The core of our flying toy needs a lid. Zero is the upper face of its control board, up positive; y runs from socket to button.

The frame's rim is at 0.8, with a 23.8 mm bore. Its two screw posts, for 1.4 x 8 mm screws, are at 9.4 mm radius, 40° and 220° from x. The lid must hold the board down at its edge. The board is 23.2 mm across and carries two lead connectors, 1.6 high with their plugs: one from x −7.1 to −2.6 and y −4.1 to 1.3, the other from x −7.55 to −3.35 and y 2.7 to 7.2.

On the axis it carries a knurled steel pin, 2 x 7 mm, tip at 9.5, which takes 30 N downward. The cage's 4 mm hub foot hangs at 5.6 and comes 0.4 mm nearer in flight. Its spokes pass at 8.3, and its ring, 22.9 mm inside, hangs to 6.3.

Through the lid come a USB socket, 7.5 x 2.45 mm, at y −7, up to 7.5, whose plug gets pulled sideways; a 1.8 mm button cap at y 7, with a 3.2 x 0.9 mm flange resting at 2.0; a charge lamp at (3.9, 8.7); and a 0.8 mm lamp board at the rim on +x, up to 3.2. Yearly need: 300,000.

The pin's 30 N sets the structure. Four ribs, 0.9 mm thick, run under a 1.0 mm roof from the pin's boss to the board's edge. Shared equally, each takes 7.5 N on an 8.6 mm arm, about 34 MPa with a strip of roof counted in. That is close to what ABS bears, so it gets tested first. The same ribs centre the lid in the frame and press on the board. The lid's rim stays 0.2 mm above the frame's, so the screws clamp the board and not the rims.

The pin is pressed into a 1.98 mm hole down to a 1.1 mm floor. A 5 mm recess round it leaves 0.7 mm under the cage's hub, 0.3 mm in flight.

A raised bezel surrounds the socket with 0.2 mm of gap and backs it against side pull. A sleeve with a 2.1 mm bore guides the button cap and traps its flange. The openings face up or down, and the side notch for the lamp board runs out at the rim, so the injection mould needs no slides. But where the screw bosses widen for the heads, they alone would leave slits of only 0.1 mm to the lid's wall, on both sides of the rib, and mould steel that thin breaks. So each boss is joined to the wall there over a width of 3 mm, from 2.1 up to the roof. Beside the join the gap starts at about 0.5 mm and widens quickly, which the steel can bear. Boss and wall together are about 2 mm thick there, so a faint sink mark may show on the outside.

CAD program (build123d, mm):

```python
"""Core cover. Heights count from the toy's centre: the brief's zero, the control board's upper face, is at z = 32.4."""

import math
from functools import cache
from build123d import *

DRAFT = math.tan(math.radians(1))
WALL = 0.9
PIN_SEAT = 1.98
TOP_PIN_Z = 34.9
TOP_BOSS_D = 4.0
RIM_R = 12.9
RIM_Z = 33.2
RIM_T = 1.0
FLOOR_Z = 9.3
FLOOR_T = 1.0
SLOT_W = 1.0
ARC_PLAY = 0.1
SCREW_R = 9.4
SCREW_ANGLE = 40
CLEAR_D = 1.7
LEDGE_ANGLE = 150
CELL_H = 20
PAD_FITTED = 0.65
CELL_Z = FLOOR_Z + FLOOR_T + PAD_FITTED
BOARD_T = 0.8
BOARD_Z = CELL_Z + CELL_H + PAD_FITTED
BOARD_TOP = BOARD_Z + BOARD_T
PORT_Y, BUTTON_Y = -7.0, 7.0
PORT_W, PORT_T = 7.5, 2.45
BUTTON_D = 1.8
SWITCH_H = 2.0
CAP_Z = BOARD_TOP + SWITCH_H
CAP_PLAY = 0.15
CHARGE_LAMP_AT = (3.9, 8.7)
ARC_TOP = 35.6
COVER_TOP, COVER_ROUND = 38.0, 2.4
BEZEL_TOP, COLLAR_TOP = 39.3, 38.9
COVER_Z = RIM_Z + 0.2  # clear of the frame's rim, so that the screws clamp the board
ROOF_T, BEAM_Z, WELL_D, WELL_Z, RECESS_D, RECESS_Z = 1.0, 34.2, 3.0, 35.4, 5.0, 37.3
DOWN = (Align.CENTER, Align.CENTER, Align.MAX)


def polar(radius, angle):
    return radius * math.cos(math.radians(angle)), radius * math.sin(math.radians(angle))


def turned(points):
    """A body of revolution about Z from (radius, height) points."""
    with BuildPart(mode=Mode.PRIVATE) as body:
        with BuildSketch(Plane.XZ):
            Polygon(*points, align=None)
        revolve(axis=Axis.Z)
    return body.part


SCREWS_AT = [polar(SCREW_R, SCREW_ANGLE), polar(SCREW_R, SCREW_ANGLE + 180)]


@cache
def make_core_cover():
    roof, inner = COVER_TOP - ROOF_T, RIM_R - RIM_T
    lean = (COVER_TOP - COVER_Z) * DRAFT
    with BuildPart() as cover:
        with BuildSketch(Plane.XZ) as section:
            Polygon((0, roof), (inner - lean, roof), (inner, COVER_Z), (RIM_R, COVER_Z), (RIM_R - lean, COVER_TOP), (0, COVER_TOP), align=None)
            fillet(section.vertices().filter_by(lambda v: v.X > 1 and v.Y > COVER_TOP - 0.1), COVER_ROUND)
            fillet(section.vertices().filter_by(lambda v: v.X > 1 and abs(v.Y - roof) < 0.1), COVER_ROUND - WALL)
        revolve(axis=Axis.Z)
        # Four ribs carry the top pin's load outward, centre the cover in the frame and press the board down
        with BuildPart(mode=Mode.PRIVATE) as rib:
            with BuildSketch(Plane.XZ):
                Polygon((1, BEAM_Z), (inner - 1.35, BEAM_Z), (inner - 1.3, BOARD_TOP), (inner - 0.35, BOARD_TOP), (inner - 0.05, BOARD_TOP + 0.3), (inner - 0.05, COVER_Z),
                        (inner + 0.3, COVER_Z), (inner + 0.3, roof - 1), (inner - 1.4, roof + 0.4), (1, roof + 0.4), align=None)
            extrude(amount=WALL / 2, both=True)
        for angle in (SCREW_ANGLE, LEDGE_ANGLE):
            with PolarLocations(0, 2, angle):
                add(rib.part)
        # Joins from the screw bosses to the wall, where slits beside the ribs would be too thin for mould steel
        with BuildSketch(Plane.XY.offset(WELL_Z - WALL)):
            with PolarLocations(SCREW_R, 2, SCREW_ANGLE):
                Rectangle(inner + 0.1 - SCREW_R, 3, align=(Align.MIN, Align.CENTER))
        extrude(amount=roof + 0.1 - (WELL_Z - WALL))
        # Screw bosses, the heads sunk
        r, head = CLEAR_D / 2, WELL_D / 2
        boss = turned([(0, BOARD_TOP), (r + WALL, BOARD_TOP), (r + WALL + 0.1, WELL_Z - WALL), (head + WALL, WELL_Z - WALL), (head + WALL, roof + 0.1), (0, roof + 0.1)])
        hole = turned([(0, BOARD_TOP), (r, BOARD_TOP), (r + 0.05, WELL_Z), (head, WELL_Z), (head + 0.05, COVER_TOP), (0, COVER_TOP)])
        with Locations(*SCREWS_AT):
            add(boss)
            add(hole, mode=Mode.SUBTRACT)
        # Boss for the top pin, which is pressed down to its floor, in a recess that clears the cage's hub
        r, bore, recess = TOP_BOSS_D / 2, PIN_SEAT / 2, RECESS_D / 2
        add(turned([(0, TOP_PIN_Z - 1.1), (r, TOP_PIN_Z - 1.1), (r + 0.1, RECESS_Z - WALL), (recess + WALL - 0.3, RECESS_Z - WALL), (recess + WALL, roof + 0.1), (0, roof + 0.1)]))
        add(turned([(0, TOP_PIN_Z), (bore, TOP_PIN_Z), (bore, RECESS_Z - 0.25), (bore + 0.25, RECESS_Z), (recess, RECESS_Z), (recess + 0.1, COVER_TOP), (0, COVER_TOP)]), mode=Mode.SUBTRACT)
        # A collar round the button; the sleeve under it guides the cap and keeps it in
        bore, mouth = BUTTON_D / 2 + 0.15, CAP_Z + WALL + CAP_PLAY
        sleeve = turned([(0, mouth), (bore + WALL, mouth), (bore + WALL + 0.05, COVER_TOP - 0.5), (bore + WALL, COLLAR_TOP - 0.2), (bore + WALL - 0.2, COLLAR_TOP), (0, COLLAR_TOP)])
        guide = turned([(0, mouth), (bore + 0.25, mouth), (bore, mouth + 0.25), (bore, COLLAR_TOP), (0, COLLAR_TOP)])
        with Locations((0, BUTTON_Y)):
            add(sleeve)
            add(guide, mode=Mode.SUBTRACT)
        # A bezel backs the Micro-USB B socket against a plug's side pull
        opening = (PORT_W + 0.4, PORT_T + 0.4)
        with BuildSketch(Plane.XY.offset(roof + 0.2)):
            with Locations((0, PORT_Y)):
                RectangleRounded(*[side + 2 * WALL + 0.4 for side in opening], 1.5)
        extrude(amount=BEZEL_TOP - roof - 0.2, taper=1)
        # Openings for the socket and the charge lamp
        with BuildSketch(Plane.XY.offset(roof)):
            with Locations((0, PORT_Y)):
                RectangleRounded(*opening, 0.4)
            with Locations(CHARGE_LAMP_AT):
                Circle(0.6)
        extrude(amount=BEZEL_TOP - roof, mode=Mode.SUBTRACT)
        # Notch over the lamp arc
        with Locations((RIM_R, 0, ARC_TOP + 2 * ARC_PLAY)):
            Box(3, SLOT_W, 3, align=DOWN, mode=Mode.SUBTRACT)
    return cover.part


result = make_core_cover()
```
